The forearm of a toy robot is a dart launcher made of two white ABS half shells, with a black muzzle looking out of the end. This piece finishes that end and keeps the halves together there. Datum: the shells' end face on the launcher's axis, forward positive.

- Together the shells form a spigot of 35.2 mm diameter from −4.2 to 0, behind which they step up to 41 mm.
- The muzzle has a shoulder of 31.4 mm diameter that ends at 0. In front it measures 29.2 mm and tapers slightly up to +16; its barrels end at +21.
- It goes on last, from the front, over the muzzle.
- A child may pull sideways on the barrels' ends with 15 N.
- No visible fixing, no paint, no sharp edges.
- One per toy, 100,000 a year.

A closed ring is the simplest way to hold two half shells together, and it can slide on over the muzzle. Its rear skirt has a bore of about 35.3 mm, which fits the spigot closely and leaves a cylindrical joint for cement. White ABS matches the shells and bonds to them.

The skirt is 38.4 mm outside, inside the shells' 41 mm step, so its rear edge is sheltered. In front, the ring narrows to 34 mm and runs on to +9. There its 29.5 mm bore surrounds the muzzle with 0.15 mm of play and supports it against a sideways pull. The ledge between the two bores lies in front of the muzzle's shoulder and holds it in as well.

The walls are 1.5 to 2.3 mm thick and the front edges rounded. The ring is injection moulded, parted at its wide end, and both bores draw along the axis.

CAD program (build123d, mm):

```python
"""Nose ring. The shells' end face lies at z = -73, and forward is -z."""

import math
from build123d import *

PLAY = 0.15
NOSE_R, NOSE_END, RING_R, RING_SEAT_R, RING_TOP, RING_END = 17, -82, 19.2, 17.6, -69, -73
MUZZLE_R = 14.6


def polar(radius, degrees, about=(0, 0)):
    return about[0] + radius * math.cos(math.radians(degrees)), about[1] + radius * math.sin(math.radians(degrees))


def spot(axis, u, v, h):
    return Vector(*{"x": (h, u, v), "y": (u, h, v), "z": (u, v, h)}[axis])


def both(half):
    """A whole outline from its right half."""
    return [*half, *((-u, *rest) for u, *rest in reversed(half) if u)]


def outline(axis, corners, h, inset=0):
    """The closed wire through the corners, moved inward by inset."""
    given = [Vector(c[0], c[1]) for c in corners]
    count = len(given)
    hand = math.copysign(1, sum(given[k - 1].cross(given[k]).Z for k in range(count)))
    ways = [(given[(k + 1) % count] - given[k]).normalized() for k in range(count)]
    turns = [math.atan2(ways[k - 1].cross(ways[k]).Z, ways[k - 1].dot(ways[k])) for k in range(count)]
    inward = [Vector(-w.Y, w.X) * hand for w in ways]
    points = [given[k] + (inward[k - 1] + inward[k]) * (inset / (1 + math.cos(turns[k]))) for k in range(count)]
    radii = [max(c[2] - inset * math.copysign(1, t * hand), 0.4) if len(c) > 2 and c[2] else 0 for c, t in zip(corners, turns)]
    runs = [r * math.tan(abs(t) / 2) for r, t in zip(radii, turns)]
    fits = [min(1, ((points[(k + 1) % count] - points[k]).length - 0.3) / max(runs[k] + runs[(k + 1) % count], 1e-9)) for k in range(count)]
    runs = [runs[k] * min(fits[k - 1], fits[k]) for k in range(count)]
    edges, at = [], lambda p: spot(axis, p.X, p.Y, h)
    for k in range(count):
        start, end, after = points[k] - ways[k - 1] * runs[k], points[k] + ways[k] * runs[k], (k + 1) % count
        if runs[k]:
            crest = points[k] + (ways[k] - ways[k - 1]).normalized() * runs[k] * math.tan(abs(turns[k]) / 4)
            edges.append(Edge.make_three_point_arc(at(start), at(crest), at(end)))
        edges.append(Edge.make_line(at(end), at(points[after] - ways[k] * runs[after])))
    return Wire(edges)


def turned(axis, profile, u=0, v=0, inset=0):
    """A revolved profile of (radius, height) corners."""
    if inset:
        whole = Face(outline("y", both(profile), 0, inset))
        face = (whole & Solid.make_box(200, 2, 400, Plane((0, -1, -200)))).faces()[0]
    else:
        face = Face(outline("y", profile, 0))
    seam = spot(axis, *polar(1, 197), 0)
    return Solid.revolve(face, 360, Axis.Z).moved(Plane(spot(axis, u, v, 0), seam, spot(axis, 0, 0, 1)).location)


top, bore = RING_TOP, MUZZLE_R + PLAY
with BuildPart() as ring:
    add(turned("z", [(RING_SEAT_R + 0.35, top), (RING_R, top), (RING_R - 0.1, RING_END - 1.6, 1), (NOSE_R, RING_END - 1.7), (NOSE_R - 0.3, NOSE_END, 1.2), (bore - 0.1, NOSE_END),
                     (bore, RING_END), (RING_SEAT_R + 0.02, RING_END), (RING_SEAT_R + 0.06, top - 0.3)]))

result = ring.part
```
